Two powder nozzles and a flame detector hang beneath a robot's fire unit and must not take the blow when the 9 kg trailer is set down or knocked. The part hangs from a plastic floor with pads 8 mm thick, through 9 mm holes 176 mm apart. The nozzles, 46 mm across, reach 25 mm below the floor at 70 mm each side of the middle, with their centres 46 mm ahead of the holes' line; the detector reaches 29 mm down on the middle, 11 mm ahead of that line. Neither the powder's path nor the detector's view should be shut off. The place is damp; 60 are made a year.

A thin hoop shuts off neither powder nor view, so I bend 8 mm stainless rod to a U, and hang two such hoops from the floor, one behind the nozzles and one ahead. From the middle of the detector's face the rear one hides a band 24 degrees wide, about 35 degrees behind straight down, and the front one a band 6 degrees wide, about 78 degrees ahead of it; the rest stays open. At 120 hoops a year they need no tool beyond the bender's and an M8 die, and no paint that would chip.

Each hoop's lowest point is 49 mm under the floor, 20 mm below the detector and 24 mm below the nozzles, so the hoops touch ground first if the trailer comes down level. The rear one stands 19 mm behind the nozzles' edges, the front one 12 mm ahead of them. The corners have a 20 mm radius on the rod's centreline.

One hoop is not enough. The trailer's weight lies near the nozzles, well ahead of the rear hoop, so on that one alone it tips forward when set down, and at about 20 degrees the nozzles' front edges strike the ground. A knock from ahead also meets them first. With the front hoop, whichever way the trailer tips, a hoop lands before they do. The floor has holes for the rear hoop only, so I ask its designer for a second pair, 9 mm wide and 85 mm ahead of the first, each in a pad 8 mm thick and 20 mm across, enough for a 16 mm washer.

The legs end in M8 threads, each held by a nut and washer above and below the floor. They rise 18 mm above its underside, enough for pad, washer and nut. If the trailer's 90 N rested on the middle of the 176 mm span, a simple beam would see 4 N m, or 79 MPa in the rod. The corners share that load, so the true stress is lower.

The model, in FreeCAD:

```python
"""Guard. A hoop with M8 ends, fitted twice: behind the nozzles, and 85 mm further forward, ahead of them. The floor's underside lies at z = -191, and the line of the hoop's own holes at y = 0."""

import math

import FreeCAD as App
import Part
from FreeCAD import Vector

GUARD_D = 8
GUARD_W = 176
GUARD_Z = -236
GUARD_R = 20
GUARD_TOP = -173

x = GUARD_W / 2
bend_x = x - GUARD_R
bend_z = GUARD_Z + GUARD_R
mid = GUARD_R * math.sqrt(0.5)

path = Part.Wire([
    Part.LineSegment(Vector(-x, 0, GUARD_TOP), Vector(-x, 0, bend_z)).toShape(),
    Part.Arc(Vector(-x, 0, bend_z), Vector(-bend_x - mid, 0, bend_z - mid), Vector(-bend_x, 0, GUARD_Z)).toShape(),
    Part.LineSegment(Vector(-bend_x, 0, GUARD_Z), Vector(bend_x, 0, GUARD_Z)).toShape(),
    Part.Arc(Vector(bend_x, 0, GUARD_Z), Vector(bend_x + mid, 0, bend_z - mid), Vector(x, 0, bend_z)).toShape(),
    Part.LineSegment(Vector(x, 0, bend_z), Vector(x, 0, GUARD_TOP)).toShape(),
])
profile = Part.Wire([Part.makeCircle(GUARD_D / 2, Vector(-x, 0, GUARD_TOP), Vector(0, 0, 1))])
guard = path.makePipeShell([profile], True, False)

result = guard
Part.show(result)
```
